- Passes a brake piston's thrust to the web of a brake shoe.
- Datum: the piston's outer face; sizes run outward.
- Piston: soft free-cutting steel with a 7 mm reamed hole, 10 mm deep, countersunk to 8 mm. The two stay joined for life, and the thrust goes through the face.
- Boot: a rubber hub with a 9.4 mm hole, lying from 0.3 to 5.5 mm. It must be held both ways and may turn. It can go on before the piston is joined.
- Shoe web: 4 mm thick, edges broken 0.5 mm, bearing at 8.5 mm. It rubs and rocks, and must be easy to hook in.
- Load: 2,850 N in service, 5,700 N at proof.
- Water and lining dust.
- 100,000 a year.

At 100,000 a year cold heading pays, so the tappet is a stepped pin of C10C whose steps all leave the die along the axis. It is case hardened where the web would wear soft steel, then zinc plated.

The 7.03 mm shank is knurled, and its hard crests, about 7.25 mm across, bite into the piston. At 9 mm long it stops short of the hole's end, so the shoulder takes the thrust.

The neck is 10 mm across and 5.5 mm long. It stretches the hub by 6% and traps it between the piston and the head. In service it carries 2,850/78.5 = 36 MPa.

The 16 mm head has a slot 5 mm wide and 4 mm deep, which leaves 0.5 mm each side of the web. Its flanks are broached to a 15° flare that leads the web in. About 5.4 mm of steel remains on each side at the slot's floor.

CAD program (FreeCAD, mm):

```python
"""Tappet."""

from math import radians, sin, tan
import FreeCAD as App
import Part
from FreeCAD import Vector

SOCKET_D = 7
SHANK_D, SHANK_L, SHANK_LEAD = SOCKET_D + 0.03, 9, 1  # before knurling; the crests rise to about 7.25 and bite into the piston
NECK_D, NECK_L, ROOT_R = 10, 5.5, 0.3  # takes the boot's hub
HEAD_D, HEAD_TIP_D, HEAD_L, HEAD_R = 16, 15.6, 7, 0.8
SLOT_W, SLOT_DEPTH, SLOT_FLARE, SLOT_R = 5, 4, 15, 1  # straddles the shoe's web
TAPPET_TOP = NECK_L + HEAD_L


def section(*corners):
    """Face of a half section, from corners (diameter, z) or (diameter, z, fillet); the first and last are sharp."""
    points = [Vector(c[0] / 2, 0, c[1]) for c in corners]
    edges = []
    last = points[-1]
    for i, (p, c) in enumerate(zip(points, corners)):
        if c[2:]:
            r = c[2]
            back = (points[i - 1] - p).normalize()
            ahead = (points[i + 1] - p).normalize()
            half_angle = back.getAngle(ahead) / 2
            setback = r / tan(half_angle)
            start, end = p + back * setback, p + ahead * setback
            middle = p + (back + ahead).normalize() * (r / sin(half_angle) - r)
            edges.append(Part.LineSegment(last, start).toShape())
            edges.append(Part.Arc(start, middle, end).toShape())
            last = end
        else:
            edges.append(Part.LineSegment(last, p).toShape())
            last = p
    return Part.Face(Part.Wire(edges))


def tappet_section():
    return section((0, -SHANK_L), (SOCKET_D - SHANK_LEAD / 2, -SHANK_L), (SHANK_D, SHANK_LEAD - SHANK_L), (SHANK_D, 0, ROOT_R),
                   (NECK_D, 0, ROOT_R), (NECK_D, NECK_L, ROOT_R), (HEAD_D, NECK_L, HEAD_R), (HEAD_TIP_D, TAPPET_TOP, HEAD_R), (0, TAPPET_TOP))


def slot_section():
    """Half of the slot, seen along it."""
    floor, mouth_w = TAPPET_TOP - SLOT_DEPTH, SLOT_W + 2 * SLOT_DEPTH * tan(radians(SLOT_FLARE))
    return section((0, floor), (SLOT_W, floor, SLOT_R), (mouth_w, TAPPET_TOP, HEAD_R), (HEAD_D, TAPPET_TOP + HEAD_R), (0, TAPPET_TOP + HEAD_R))


half_slot = slot_section().translated(Vector(0, -HEAD_D, 0)).extrude(Vector(0, 2 * HEAD_D, 0))
slot = half_slot.fuse(half_slot.mirror(Vector(0, 0, 0), Vector(1, 0, 0))).removeSplitter()
tappet = tappet_section().revolve(Vector(0, 0, 0), Vector(0, 0, 1), 360).cut(slot).removeSplitter()

result = tappet
Part.show(result)
```
